Inside each fork of a pallet robot, two of these bars rise level on swinging links and carry the shafts that the fork rolls on. Three shafts, each with a 15 mm seat, cross a bar at 0, 75 and 575 mm, and must not turn or shift in it. A push rod acts on the first shaft with up to 7.2 kN along the bar; links hold the other two. If a pallet sags, the first shaft can also bring 1.5 kN down on each bar. The fork's underside runs 17.5 mm above the shafts' centres, and between the roller on one side and the link's bush on the other there are 10.1 mm. With four to a robot, 800 are made each year.

Side room allows 10 mm of thickness, and the fork above allows less than 17.5 mm over the shafts. A bar 30 mm high with round ends leaves 2.5 mm there.

The long span is the first concern, since the rod's push compresses it. Over 500 mm, a 30 x 10 mm section buckles at about 20.7 kN, against 7.2 kN at most. Bending comes next: 1.5 kN at 75 mm gives 113 N·m, or 86 MPa at the section through the eye. S355 covers both.

The blank is laser-cut, and its three eyes are reamed in one jig, so that paired bars carry their shafts parallel. The eyes are 14.97 mm for a press fit on the 15 mm seats, which keeps the shafts from turning without keys or screws. A 0.5 mm chamfer on one face leads them in.

The model, in CadQuery:

```python
"""Support bar."""

import math
import cadquery as cq

PIN_D = 15
PRESS = 0.03
LINK = 120
LINK_W = 30
LINK_HIGH = 60
PIVOT_Y = (425, 925)
BAR_T = 10
ROD_AHEAD = 75


def cos(degrees):
    return math.cos(math.radians(degrees))


SHAFT_Y = [PIVOT_Y[0] - LINK * cos(LINK_HIGH) - ROD_AHEAD, *(y - LINK * cos(LINK_HIGH) for y in PIVOT_Y)]

length = SHAFT_Y[2] - SHAFT_Y[0]
width = LINK_W
thickness = BAR_T
diameter = PIN_D - PRESS
edge = 0.5
eyes = [(y - SHAFT_Y[0], 0) for y in SHAFT_Y]

bar = (
    cq.Workplane("XY")
    .center(length / 2, 0)
    .slot2D(length + width, width)
    .extrude(thickness / 2, both=True)
    # Seats with a chamfer at their mouths.
    .faces("<Z")
    .workplane(origin=(0, 0, 0))
    .pushPoints(eyes)
    .cskHole(diameter, diameter + 2 * edge, 90)
)

result = bar
```
